Two upright aluminium profiles, 40 mm square with 8 mm slots, form a 625 mm tall post that carries an operator's pendant. Their centres are 235 mm apart. Something must tie them across one face, once at the foot and once at the head, so that the post doesn't rack. A third profile stands between them, its face 14 mm behind theirs; this piece doesn't touch it.

Datum: the profiles' end, midway between them. M6 slot nuts can sit anywhere along each slot. At the head the same piece holds a signal light's bracket by two M5 screws, 12 mm from the end, at 75.5 and 93.5 mm toward one side. There is no room for nuts behind it.

A knock of 100 N sideways at the head is the worst load. Operators touch the piece. We need 100 a year, preferably all alike.

To stop racking, each end of the tie must resist turning, so it needs two screws in each slot. I place them 12 and 36 mm from the profile's end.

Four such ends share the knock: 100 × 0.625 / 4 = 15.6 N m each. The plate is 275 mm long and 5 mm thick. It is 55 mm high at the ends, where the screws are, and 33 mm in the middle. Even there, where a slot leaves a modulus of about 830 mm³, the full moment would give 15,600 / 830 = 19 MPa.

5 mm of aluminium 6061-T6 also takes the M5 threads for the light. They are on both sides, so the plate is symmetrical and one part serves foot and head. A slot of 32 × 8 mm and two 5.5 mm holes in the middle are spare.

It is cut by laser, tumbled for smooth edges, and anodised.

The part in CadQuery (millimetres):

```python
"""Joining plate."""

import cadquery as cq

CLEARANCE = {5: 5.5, 6: 6.6}
PROFILE = 40
UPRIGHTS = ((40, 475), (40, 710), (54, 625))
POST_PLATE_T = 5
JOINING_H = 55
SCALLOP = 22
JOINING_SLOT = (-16, 10, 16, 18, 3)
SPARE_HOLE_U = 29
POST_Y, POST_SPAN = (UPRIGHTS[0][1] + UPRIGHTS[1][1]) / 2, UPRIGHTS[1][1] - UPRIGHTS[0][1]
LIGHT_AT = (-15, 677, 1473)


def middle(box):
    return (box[0] + box[2]) / 2, (box[1] + box[3]) / 2


PLATE_HALF = (POST_SPAN + PROFILE) / 2
JOINING_OUTLINE = [(-PLATE_HALF, 0), (PLATE_HALF, 0), (PLATE_HALF, JOINING_H), (PLATE_HALF - 60, JOINING_H), (PLATE_HALF - 100, JOINING_H - SCALLOP),
                   (100 - PLATE_HALF, JOINING_H - SCALLOP), (60 - PLATE_HALF, JOINING_H), (-PLATE_HALF, JOINING_H)]
JOINING_SCREWS = [(s * POST_SPAN / 2, v) for s in (-1, 1) for v in (12, 36)]
LIGHT_SCREW_U = (-9, 9)
LIGHT_SCREW_V = 12
LIGHT_SCREWS = [(s * (LIGHT_AT[1] - POST_Y + u), LIGHT_SCREW_V) for s in (-1, 1) for u in LIGHT_SCREW_U]
SPARE_HOLES = [(s * SPARE_HOLE_U, middle(JOINING_SLOT)[1]) for s in (-1, 1)]

plate = (
    cq.Workplane("XY")
    .polyline(JOINING_OUTLINE)
    .close()
    .extrude(POST_PLATE_T)
    .edges("|Z exc (<X or >X)")
    .fillet(30)
    .edges("|Z and (<X or >X)")
    .fillet(2)
)

u0, v0, u1, v1, radius = JOINING_SLOT
window = (
    cq.Workplane("XY")
    .center(*middle(JOINING_SLOT))
    .rect(u1 - u0, v1 - v0)
    .extrude(POST_PLATE_T)
    .edges("|Z")
    .fillet(radius)
)

# threads stand at their major diameter
result = (
    plate.cut(window)
    .faces(">Z")
    .workplane(origin=(0, 0, 0))
    .pushPoints(JOINING_SCREWS)
    .hole(CLEARANCE[6])
    .pushPoints(LIGHT_SCREWS)
    .hole(5)
    .pushPoints(SPARE_HOLES)
    .hole(CLEARANCE[5])
)
```
